Link between the shoulder and elbow of a desktop robot arm. x runs from the shoulder's axis to the elbow's, 126 mm away; heights are from the link's front face.

- Both servos have a disc horn 24 mm across with four M3 threads on a 9 mm radius. The shoulder's is behind the link, the elbow's in front.
- The forearm's tail sweeps a 19.5 mm radius round the elbow, from 5.1 to 13.1 mm height.
- Four plugged cable pairs lie in front, each 26 mm long, 4 mm thick and 10 mm high, from x = 36.6. They must not pull apart.
- One lead, the wrist pitch servo's, leaves at x = 105 through a notch in the cover, between y = −4.5 and −11, and must pass above the forearm.
- A cover is held by 2.9 mm screws at x = 28.5 and 97.5. Its pads sit at heights 17.2 and 12.2.
- Loads: 0.39 N m of weight; 1.0 N m sideways when the waist stalls.
- 30 a year.

Weight bends this link edgewise, where a plate is strong. The sideways 1.0 N m decides its thickness. At 6 mm, less a 1 mm horn seat, the line of holes at the shoulder leaves 31.8 mm of width: 1000 / (31.8 × 5² / 6) = 7.5 MPa, which PLA stands.

The plate tapers from a 22.5 mm radius to 16.5 mm, since the load falls toward the elbow. It is printed flat on its back so that the layers run along it; only the shoulder horn's seat needs support. Each horn sits 1 mm deep, which centres it.

The front face carries the cables. Two combs stand at the ends of the plugged pairs. Their 1.6 mm slots pass the wires but not the plugs, so a pull on a lead stops there. Low ribs guide the way.

Two 7 mm bosses meet the cover's pads. A sill 14.6 mm high at the far end lifts the single lead 1.5 mm over the forearm.

The model, in CadQuery:

```python
"""Upper arm. z = 0 is its back; the front face, from which the brief's heights count, is at z = 6."""

from math import asin, cos, radians, sin
import cadquery as cq

ARM_L = 126
HORN_PLAY = 0.15
DISC_D = 24
DISC_BOLT_R = 9
PILOT_29 = 2.3
CLEAR_3 = 3.4
HEAD_3 = 6.4
LEAD_IN = 0.4
PRINT_PLAY = 0.2  # between neighbouring cable pairs, and from them to the combs and ribs
PILOT_LONG = 8
PLUG_H = 14
ARM_T, ARM_R0, ARM_R1, HORN_SEAT = 6, 22.5, 16.5, 1
RIB_W, RIB_H, RIB_X1 = 1.6, 4, 94
COVER_L = 105
COVER_H = 20.6
COVER_CORNER = 5
STEP_H = 2
COVER_SCREW_X, COVER_SUNK_X, COVER_SUNK = 28.5, 97.5, 3
COVER_BOSS_D = 7
COVER_PAD = 3.4
ENTRY_Y = 4.5
ENTRY_FAR_Y = 11
SILL_H = 14.6  # fills the notch under the pitch lead, and keeps that above the forearm's sweep
JACK_T = 4
JACK_L = 20
JACK_DEPTH = 8
JACK_X = 36.6
LANES = [(1.5 - k) * (JACK_T + PRINT_PLAY) for k in range(4)]  # grip, roll, elbow, pitch
COMB_T, COMB_H, COMB_SLOT, COMB_SILL = 1.6, 8, 1.6, 2.4
ALONG = (False, True, False)
PLUG_X = JACK_X + JACK_L - JACK_DEPTH + PLUG_H  # the back of a mated plug
CRADLE_W = len(LANES) * (JACK_T + PRINT_PLAY) + PRINT_PLAY
COVER_SEATS = [(COVER_SCREW_X, COVER_H), (COVER_SUNK_X, COVER_H - STEP_H - COVER_SUNK)]  # under the screw heads
ARM_TAPER = asin((ARM_R0 - ARM_R1) / ARM_L)


def polar(r, angle):
    return r * cos(radians(angle)), r * sin(radians(angle))


DISC_HOLES = [polar(DISC_BOLT_R, angle) for angle in (0, 90, 180, 270)]


def pilots(places, d, depth):
    """Pilot holes down from each place, with a lead-in."""
    return places.cskHole(d, d + 2 * LEAD_IN, 90, depth)


flank = [(x + r * sin(ARM_TAPER), r * cos(ARM_TAPER)) for x, r in ((0, ARM_R0), (ARM_L, ARM_R1))]
(x0, y0), (x1, y1) = flank
arm = (
    cq.Workplane("XY")
    .moveTo(x0, y0)
    .lineTo(x1, y1)
    .threePointArc((ARM_L + ARM_R1, 0), (x1, -y1))
    .lineTo(x0, -y0)
    .threePointArc((-ARM_R0, 0), (x0, y0))
    .close()
    .extrude(ARM_T)
    .faces("<Z")
    .edges()
    .chamfer(LEAD_IN)
)

# the shoulder horn sits in the back, the elbow horn in the front
horn_r = DISC_D / 2 + HORN_PLAY
horn = (
    cq.Workplane("XZ")
    .polyline([(0, 0), (horn_r + LEAD_IN, 0), (horn_r, LEAD_IN), (horn_r, HORN_SEAT), (0, HORN_SEAT)])
    .close()
    .revolve(360, (0, 0, 0), (0, 1, 0))
)
arm = arm.cut(horn).cut(horn.rotate((0, 0, 0), (1, 0, 0), 180).translate((ARM_L, 0, ARM_T)))
arm = (
    arm.faces(">Z")
    .workplane(origin=(0, 0, 0))
    .pushPoints([(0, 0), (ARM_L, 0)])
    .hole(HEAD_3)
    .pushPoints([(x + dx, dy) for x in (0, ARM_L) for dx, dy in DISC_HOLES])
    .hole(CLEAR_3)
)

# ribs along the cable way, the plugs' combs, the pitch lead's sill and the cover's bosses
combs = JACK_X - PRINT_PLAY - COMB_T, PLUG_X + PRINT_PLAY
ribs = (
    cq.Workplane("XY", origin=(0, 0, ARM_T))
    .pushPoints([(combs[0], side * (CRADLE_W + RIB_W) / 2) for side in (-1, 1)])
    .box(RIB_X1 - combs[0], RIB_W, RIB_H, centered=ALONG)
)
arm = arm.union(ribs)
for x in combs:
    slots = (
        cq.Workplane("XY", origin=(x, 0, ARM_T + COMB_SILL))
        .pushPoints([(0, y) for y in LANES])
        .box(COMB_T, COMB_SLOT, COMB_H, centered=ALONG)
    )
    comb = (
        cq.Workplane("XY", origin=(x, 0, ARM_T))
        .box(COMB_T, CRADLE_W + 2 * RIB_W, COMB_H, centered=ALONG)
        .cut(slots)
    )
    arm = arm.union(comb)
sill = (
    cq.Workplane("XY", origin=(COVER_L - COVER_CORNER / 2, -(ENTRY_Y + ENTRY_FAR_Y) / 2, ARM_T))
    .rect(COVER_CORNER - 2 * LEAD_IN, ENTRY_FAR_Y - ENTRY_Y - 2 * LEAD_IN)
    .extrude(SILL_H)
    .edges("|Z")
    .fillet(1)
    .faces(">Z")
    .edges()
    .fillet(0.8)
)
arm = arm.union(sill)
for x, seat in COVER_SEATS:
    boss = (
        cq.Workplane("XY", origin=(x, 0, ARM_T))
        .circle(COVER_BOSS_D / 2)
        .extrude(seat - COVER_PAD)
        .faces(">Z")
        .edges()
        .chamfer(LEAD_IN)
    )
    arm = arm.union(pilots(boss.faces(">Z").workplane(origin=(x, 0, 0)), PILOT_29, PILOT_LONG))

result = arm
```
